Four cross beams keep a robot gripper's box frame square. Each spans the 350 mm between two side plates, 15 mm thick, and is held at each end by two M8 × 35 screws through the plate, 40 mm apart one above the other. When the arm swings a 40 kg bag sideways, about 20 N m reaches each beam's end.

The fitters also want to clip cables to the upper face of a beam, at any place along it, without drilling. Bag dust settles on everything, so avoid pockets in the upright faces. Keep it light, since it counts against the robot's payload. We need 2,000 a year.

Slotted 40 × 80 mm profile in 6063 answers nearly all of this as it comes: it only has to be sawn to 350 mm and tapped. It stands on edge, which puts its depth where the frame racks.

This version has slots only in its two narrow faces. The upper one takes a slot nut for a cable clip anywhere along the beam, while the wide, upright faces are closed and gather no dust. Hollow chambers keep the weight down.

Solid cores lie 20 mm above and below the middle, and each end is tapped M8 in both, which gives the 40 mm spacing. 20 N m over 40 mm puts 500 N on a screw, little for an M8. The thread is 22 mm deep, so a 35 mm screw through the 15 mm plate engages 20 mm and does not bottom. Two screws also keep the beam from turning.

The part in CadQuery (millimetres):

```python
"""Gripper beam, drawn on end: z runs along it from one sawn end, and y is upright once it is fitted."""

import cadquery as cq


def both(*values):
    return [side * v for v in values for side in (-1, 1)]


PITCH = {3: 0.5, 4: 0.7, 5: 0.8, 6: 1, 8: 1.25, 10: 1.5, 12: 1.75, 16: 2, 20: 2.5, 24: 3}
BOX = (230, 380, 450)
SIDE_THICK = 15
BEAM_LENGTH = BOX[1] - 2 * SIDE_THICK


def tapped(m, length):
    """The cutter for a tapped hole up from z = 0; it is drilled three pitches deeper than the thread."""
    pitch = PITCH[m]
    d = round(m - pitch + 0.01, 1)
    depth = length + 3 * pitch
    profile = [(0, -1), (m / 2, -1), (m / 2, length), (d / 2, length), (d / 2, depth), (0, depth + 0.3 * d)]
    return cq.Workplane("XZ").polyline(profile).close().revolve(360, (0, 0), (0, 1))


def profile_section():
    """A 40 x 80 profile with 8 mm slots and its wide faces closed: its outline and its hollows."""
    groove = lambda u, v: [(u - 4.1, v), (u - 4.1, v - 4.5), (u - 10, v - 4.5), (u - 10, v - 7), (u - 5, v - 12.5), (u + 5, v - 12.5), (u + 10, v - 7), (u + 10, v - 4.5), (u + 4.1, v - 4.5), (u + 4.1, v)]
    opposite = lambda corners: [(-x, -y) for x, y in corners]
    slots = [[(v, u) for u, v in groove(at, 20)] for at in (-20, 20)]
    half = [(20, -38), (20, 38), (18, 40), *((-u, v) for u, v in groove(0, 40)), (-18, 40)]
    middle = [(16, -7), (16, 7), (10, 7), (5, 12), (-5, 12), (-10, 7), (-16, 7), (-16, -7), (-10, -7), (-5, -12), (5, -12), (10, -7)]
    chambers = [corners[2:-2] for corners in slots] + [[(11.5, y), (18, y), (18, y + 6.5), (11.5, y + 6.5)] for y in (-38, 31.5)]
    return half + opposite(half), [middle, *chambers, *map(opposite, chambers)]


def profile_bar(length):
    shape, hollows = profile_section()
    section = cq.Workplane("XY").polyline(shape).close()
    for hollow in hollows:
        section = section.polyline(hollow).close()
    return section.extrude(length)


beam = profile_bar(BEAM_LENGTH)
for y in both(20):
    bit = tapped(8, 22).translate((0, y, 0))
    beam = beam.cut(bit).cut(bit.mirror("XY", (0, 0, BEAM_LENGTH / 2)))

result = beam
```
